Open-topped box for a test rover's battery and switches. Datum: middle of the floor's underside; x rear, y right, z up, mm.

- Deck, held only along y = 0 and needing stiffening: M4 at x ±200, y ±43, ±218. Room 440 × 486 × 105.
- Battery, 5 kg: M4 at x −20, 160, y −120, 80.
- Contactors: M4 at x −120, −175, y −54, −6.
- Board: M3 at x −145, 15, y 127, 217, and under its fuses at (−59, 192).
- Left wall: openings 16 × 42 at x −182, −100, −76, z 50; 38 × 24 at x 126, z 36.
- Right: holes 22.3 at x 143, 190, z 46; opening 112 × 46 at x −65, z 46, hatch screws 62 either side.
- Rear: holes 16.2 at y −195, z 34; 30 at y −150, 130, z 44. Front: 30 at y 55, z 50.
- Lid and foot trim screw to the sides.
- Two a year.

One sheet of 1.5 mm 5052-H32 makes the floor and all four walls. The laser cuts every opening while it is flat, so the panel holes need no second setting. Four bends follow. The corners are relieved and left unwelded; the walls close to within a fraction of a millimetre.

The box is 432 × 468 mm and 94 high with its lid on. The end walls run the full width, 92 mm high. With screws at y = ±43 as well as ±218, they act as beams and hold up the deck's outer edges.

The side walls stop at 88 mm, behind the lid's skirt, and take its screws at z = 82.

Sheet this thin does not hold a thread. So there are 4.2 and 5.4 mm holes for press-in M3 and M4 nuts and standoffs, which also let one person fit battery and board from above. The fifth board post stands where fuses are pushed in. Powder coating keeps the case from being scratched bare.

The part in build123d (millimetres):

```python
"""Power case."""

import math
from build123d import *

CLEAR = {3: 3.4, 4: 4.5, 5: 5.5, 6: 6.6}  # ISO 273 medium
CLINCH_HOLE = {3: 4.2, 4: 5.4}  # for self-clinching nuts and standoffs
BOX_W = 50
FRAME_TOP = 636
DECK_T = 4
DECK_TOP = FRAME_TOP + DECK_T
CASE_T, CASE_PLAY, CASE_LIP, FOOT_H, FOOT_IN = 1.5, 0.5, 18, 10, 16  # the play takes two coats of powder and the brake's scatter
COVER_SEAT = 2 * CASE_T - math.sqrt(CASE_T**2 - (CASE_T - CASE_PLAY)**2)  # below its top, a cover rests with its bends on the walls
POWER = dict(at=(291, 0, DECK_TOP + FOOT_H), size=(432, 468, 94), skirt=18)
SWITCH_XS, SWITCH_Z, SWITCH_CUT = (-182, -100, -76), 50, (16, 42)
METER_X, METER_Z, METER_CUT = 126, 36, (38, 24)
CHARGE_AT = (-195, 34)
CHARGE_R = 8
STOP_X, RESET_X, STOP_Z = 190, 143, 46  # mushroom and reset buttons on the right side
HATCH_AT = (-65, 46)
HATCH_CUT = (112, 46)
HATCH_SCREW = 62
STRIP_SCREW_Z = 10
CONTACTOR_ATS = [(-120, -30), (-175, -30)]
CONTACTOR_EAR = 24
BATTERY_SIZE, BATTERY_AT, BATTERY_EAR = (170, 260, 76), (70, -20), 10
POWER_BOARD_HOLES = (160, 90)
POWER_BOARD_AT = (HATCH_AT[0], 172)
FUSE_POST = (6, 20, 0)  # a fifth post under that board takes the push on its fuses
GROMMET_R = 15
LOW = (Align.CENTER, Align.CENTER, Align.MIN)
UP = (0, 0, 1)
FORE = (-1, 0, 0)
AFT = (1, 0, 0)
LEFT = (0, -1, 0)
RIGHT = (0, 1, 0)


def corners(size, z=0, at=(0, 0)):
    return [(at[0] + i * size[0] / 2, at[1] + j * size[1] / 2, z) for i in (-1, 1) for j in (-1, 1)]


def facing(point, way):
    return Plane(origin=point, z_dir=way).location


def rods(points, way, d, length, mode=Mode.ADD):
    with Locations(*[facing(p, way) for p in points]):
        Cylinder(d / 2, length, align=LOW, mode=mode)


def drill(points, way, d, depth):
    rods(points, way, d, depth, Mode.SUBTRACT)


def block(x, y, z, mode=Mode.ADD, radius=0):
    """A block between two x, two y and two z, with upright edges of that radius."""
    with BuildSketch(Plane.XY.offset(z[0])) as plan:
        with Locations((sum(x) / 2, sum(y) / 2)):
            RectangleRounded(x[1] - x[0], y[1] - y[0], radius) if radius else Rectangle(x[1] - x[0], y[1] - y[0])
    extrude(plan.sketch, z[1] - z[0], mode=mode)


def outline(points, plane=Plane.XY):
    """A closed sketch through corners (u, v); a third number is a radius on that corner."""
    if sum(a[0] * b[1] - a[1] * b[0] for a, b in zip(points, points[1:] + points[:1])) < 0:
        points = points[::-1]
    with BuildSketch(plane) as plan:
        Polygon(*[p[:2] for p in points], align=None)
        for p in points:
            if len(p) > 2:
                fillet(plan.vertices().sort_by_distance((*p[:2], 0))[0], p[2])
    return plan.sketch


def feet(case, z=0, at=None):
    """The power case also stands close to y = 0, where the deck is held, so that its end walls carry the deck's edges."""
    length, width, _ = case["size"]
    spans = [width - 2 * FOOT_IN] + [BOX_W + 36] * (case is POWER)
    return [p for span in spans for p in corners((length - 2 * FOOT_IN, span), z, at or case["at"])]


def channel_plan(width, height, t, plane, way=1):
    """A folded U, its back on v = 0, with inner radii of one thickness."""
    half = [(width / 2, 0, 2 * t), (width / 2, height), (width / 2 - t, height), (width / 2 - t, t, t)]
    return outline([(s * p[0], way * p[1], *p[2:]) for s, side in ((1, half), (-1, half[::-1])) for p in side], plane)


def pan(length, width, ends, sides, way=1):
    """A folded pan on z = 0, with end walls and side walls of those heights; way = -1 folds them down."""
    bend = 2 * CASE_T
    for plane, across, along, height in ((Plane.XZ, length, width, ends), (Plane.YZ, width, length, sides)):
        if height:
            extrude(channel_plan(across, height, CASE_T, plane, way), along / 2 - (bend + 1) * bool(sides), both=True)
    if sides:
        block((bend - length / 2, length / 2 - bend), (bend + 1 - width / 2, width / 2 - bend - 1), sorted((0, way * CASE_T)))
        for s in (-1, 1):  # above the corner reliefs the walls widen until they nearly meet
            x, y = length / 2 - CASE_T, width / 2 - CASE_T
            block(sorted((s * x, s * length / 2)), (0.3 - y, y - 0.3), sorted((way * (bend + 1), way * ends)))
            block((0.3 - x, x - 0.3), sorted((s * y, s * width / 2)), sorted((way * (bend + 1), way * sides)))


def cover_screws(case):
    """Where the cover's screws enter the base's walls, and the way out of each."""
    length, width, height = case["size"]
    if case["skirt"]:
        return [((x, s * width / 2, height - case["skirt"] + 6), (0, s, 0)) for s in (-1, 1) for x in (-0.3 * length, 0.3 * length)]
    return [((s * length / 2, y, CASE_LIP - 6), (s, 0, 0)) for s in (-1, 1) for y in (-0.38 * width, 0.38 * width)]


def case_base(case, screw):
    length, width, height = case["size"]
    if case["skirt"]:
        pan(length, width, height - COVER_SEAT, height - case["skirt"] + 12)
    else:
        pan(length, width, CASE_LIP, height - (COVER_SEAT if "rim" in case else CASE_T))
    drill(feet(case, 0, (0, 0)), UP, CLEAR[screw], CASE_T)
    for at, way in cover_screws(case):
        drill([at], -Vector(way), CLINCH_HOLE[3], CASE_T)


def side_window(x, y, z, size):
    block((x - size[0] / 2, x + size[0] / 2), (y - 2 * CASE_T, y + 2 * CASE_T), (z - size[1] / 2, z + size[1] / 2), Mode.SUBTRACT)


POWER_OUTLET = (55, 50)
RADIO_OUTLET = (-150, 44)
SHELF_OUTLET = (130, 44)
BATTERY_HOLES = (BATTERY_SIZE[0] + BATTERY_EAR, BATTERY_SIZE[1] - 60)
CONTACTOR_HOLES = [(x, y + s * CONTACTOR_EAR, 0) for x, y in CONTACTOR_ATS for s in (-1, 1)]
STRIP_SCREWS = [((x, y, STRIP_SCREW_Z), way) for (x, y, _), way in cover_screws(POWER)]
HATCH_SCREWS = [((HATCH_AT[0] + s * HATCH_SCREW, POWER["size"][1] / 2, HATCH_AT[1]), RIGHT) for s in (-1, 1)]


def power_posts(z, at=POWER_BOARD_AT):
    return [(at[0] + x, at[1] + y, z) for x, y, _ in [*corners(POWER_BOARD_HOLES), FUSE_POST]]


length, width, _ = POWER["size"]
with BuildPart() as base:
    case_base(POWER, 4)
    drill(power_posts(0), UP, CLINCH_HOLE[3], CASE_T)
    drill(corners(BATTERY_HOLES, 0, BATTERY_AT) + CONTACTOR_HOLES, UP, CLINCH_HOLE[4], CASE_T)
    for at, way in STRIP_SCREWS + HATCH_SCREWS:
        drill([at], -Vector(way), CLINCH_HOLE[3], CASE_T)
    side_window(HATCH_AT[0], width / 2, HATCH_AT[1], HATCH_CUT)
    for x in SWITCH_XS:
        side_window(x, -width / 2, SWITCH_Z, SWITCH_CUT)
    side_window(METER_X, -width / 2, METER_Z, METER_CUT)
    drill([(x, width / 2, STOP_Z) for x in (STOP_X, RESET_X)], LEFT, 22.3, CASE_T)  # IEC 60947-5-1 panel holes
    drill([(length / 2, *CHARGE_AT)], FORE, 2 * CHARGE_R + 0.2, CASE_T)
    drill([(-length / 2, *POWER_OUTLET)], AFT, 2 * GROMMET_R, CASE_T)
    drill([(length / 2, *RADIO_OUTLET), (length / 2, *SHELF_OUTLET)], FORE, 2 * GROMMET_R, CASE_T)

result = base.part
```
